A signal module of about 0.8 kg has to hang 32 mm further out from a robot tool's plate than the plate's own ledge allows. Design the piece between. Sizes in mm from the middle of the top edge of the plate's flat side.
- Plate's ledge: 88 wide, 15 deep; back wall curved to 76 radius, 4 in at the middle, with 3.3 corners. M6 threads 6 in, 73 apart. Holes of 5.2 for 5 mm dowels, 4.7 in, 56 apart.
- The flat also has two M5 threads, 141 apart and 34.5 down; it alone must set the distance out.
- Module: 131 wide, with a tongue made for a ledge of that same shape, whose dowels need a sliding fit.
- The M5 screws must be reachable with the module on.
- Nothing above the top edge; the tool's face lies 50 below it.
- Splash water.
- 400 a year.

One side needs a tongue and the other a ledge, at 400 a year: a block milled from 6061 bar in three set-ups and anodised.

The block is exactly 32 deep and touches the flat. Two M5 screws pull it there from the outer face, with heads sunk 5.5. They stand 141 apart, so their 9.5 counterbores begin 65.75 from the middle, just outside the module's 65.5, and a key reaches them with the module on. That makes the block 155 wide. It is 46 high, 4 short of the tool's face.

The tongue is 87.4 wide, 0.3 clear of the ledge all round. Reliefs at its roots let the cutter finish its sides right up to the back face. The M6 heads sink 6.2 and lie below the top. Dowels press into 4.99 holes in the tongue. In the outer ledge the dowel holes are 5.03, a sliding fit, because there the dowels place the module.

The model, in build123d:

```python
"""Spacer."""

from math import radians, tan
from build123d import *

CLEAR = {2.5: 2.7, 3: 3.4, 5: 5.5, 6: 6.6, 10: 11}
M6_HOLE = (6, 1, 13, 16)
EDGE = 0.5
LEDGE_W, LEDGE_R, LEDGE_APEX, LEDGE_CORNER, PLAY = 88, 76, 4, 3.3, 0.3
LEDGE_DEPTH = 15
LEDGE_SCREWS = [(-6, y) for y in (-36.5, 36.5)]
LEDGE_DOWELS = [(-4.7, y) for y in (-28, 28)]
M6_CBORE, M6_SUNK = 10.5, 6.2
DOWEL_PRESS = 4.99
DOWEL_SLIP = 5.03
DOWEL_DEPTH = 10
ROOT_W, ROOT_X = 6.6, 2  # reliefs at the tongue's root
SPACER_W, SPACER_L, SPACER_H, MODULE_R = 155, 32, 46, 1
SPACER_SCREWS = [(y, -34.5) for y in (-70.5, 70.5)]
M5_CBORE, M5_SUNK = 9.5, 5.5


def at_height(points, z):
    return [(x, y, z) for x, y in points]


DOWN = (Align.CENTER, Align.CENTER, Align.MAX)
OUTWARD = (Align.MIN, Align.CENTER)


def turned(*profile):
    """A solid of revolution from (diameter, z) corners."""
    with BuildPart() as part:
        with BuildSketch(Plane.XZ):
            Polygon(*[(d / 2, z) for d, z in profile], align=None)
        revolve(axis=Axis.Z)
    return part.part


def drilled(d, depth):
    """A blind hole down from z = 0, with the point of a 140 degree drill."""
    return turned((0, 0), (d, 0), (d, -depth), (0, -depth - d / 2 * tan(radians(20))))


def tapped(d, pitch, length, depth):
    """A blind hole with its thread at the major diameter."""
    with BuildPart() as hole:
        add(drilled(d - pitch, depth))
        Cylinder(d / 2, length, align=DOWN)
    return hole.part


def ledge_outline(play=0, reach=10):
    """The ledge's pocket, or with play the tongue that lies in it."""
    with BuildSketch() as ledge:
        with Locations((reach, 0)):
            Rectangle(40, LEDGE_W - 2 * play, align=(Align.MAX, Align.CENTER))
        with Locations((-LEDGE_APEX - LEDGE_R, 0)):
            Circle(LEDGE_R + play, mode=Mode.SUBTRACT)
        fillet(ledge.vertices().group_by(Axis.X)[0], LEDGE_CORNER - play)
    return ledge.sketch


def spacer_outline():
    with BuildSketch() as outline:
        RectangleRounded(SPACER_L, SPACER_W, MODULE_R, align=OUTWARD)
    return outline.sketch


def with_tongue(outline):
    """The block's top face with its tongue, before the outer ledge is cut."""
    with BuildSketch() as top:
        add(outline)
        add(ledge_outline(PLAY))
        with Locations((ROOT_X / 2, 0)), GridLocations(0, LEDGE_W - 2 * PLAY + ROOT_W, 1, 2):
            SlotCenterToCenter(ROOT_X, ROOT_W, mode=Mode.SUBTRACT)
    return top.sketch


def spacer_top():
    with BuildSketch() as top:
        add(with_tongue(spacer_outline()))
        with Locations((SPACER_L, 0)):
            add(ledge_outline(), mode=Mode.SUBTRACT)
    return top.sketch


def module_blank(top, outline, height):
    """The block with its tongue, and the screw and dowel holes in the tongue."""
    with BuildPart() as blank:
        with BuildSketch():
            add(top)
        extrude(amount=-LEDGE_DEPTH)
        chamfer(blank.edges().group_by(Axis.Z)[-1], EDGE)
        with BuildSketch(Plane.XY.offset(-height)):
            add(outline)
        extrude(amount=height - LEDGE_DEPTH)
        with Locations(*LEDGE_SCREWS):
            CounterBoreHole(CLEAR[6] / 2, M6_CBORE / 2, M6_SUNK)
        with Locations(*LEDGE_DOWELS):
            Hole(DOWEL_PRESS / 2)
    return blank.part


def ledge_holes(dowel_hole):
    """The two M6 threads and two dowel holes in a ledge's floor."""
    with BuildPart() as holes:
        with Locations(*at_height(LEDGE_SCREWS, -LEDGE_DEPTH)):
            add(tapped(*M6_HOLE))
        with Locations(*at_height(LEDGE_DOWELS, -LEDGE_DEPTH)):
            add(drilled(dowel_hole, DOWEL_DEPTH))
    return holes.part


with BuildPart() as spacer:
    add(module_blank(spacer_top(), spacer_outline(), SPACER_H))
    with Locations((SPACER_L, 0, 0)):
        add(ledge_holes(DOWEL_SLIP), mode=Mode.SUBTRACT)
    with Locations(Plane.YZ.offset(SPACER_L)), Locations(*SPACER_SCREWS):
        CounterBoreHole(CLEAR[5] / 2, M5_CBORE / 2, M5_SUNK)

result = spacer.part
```
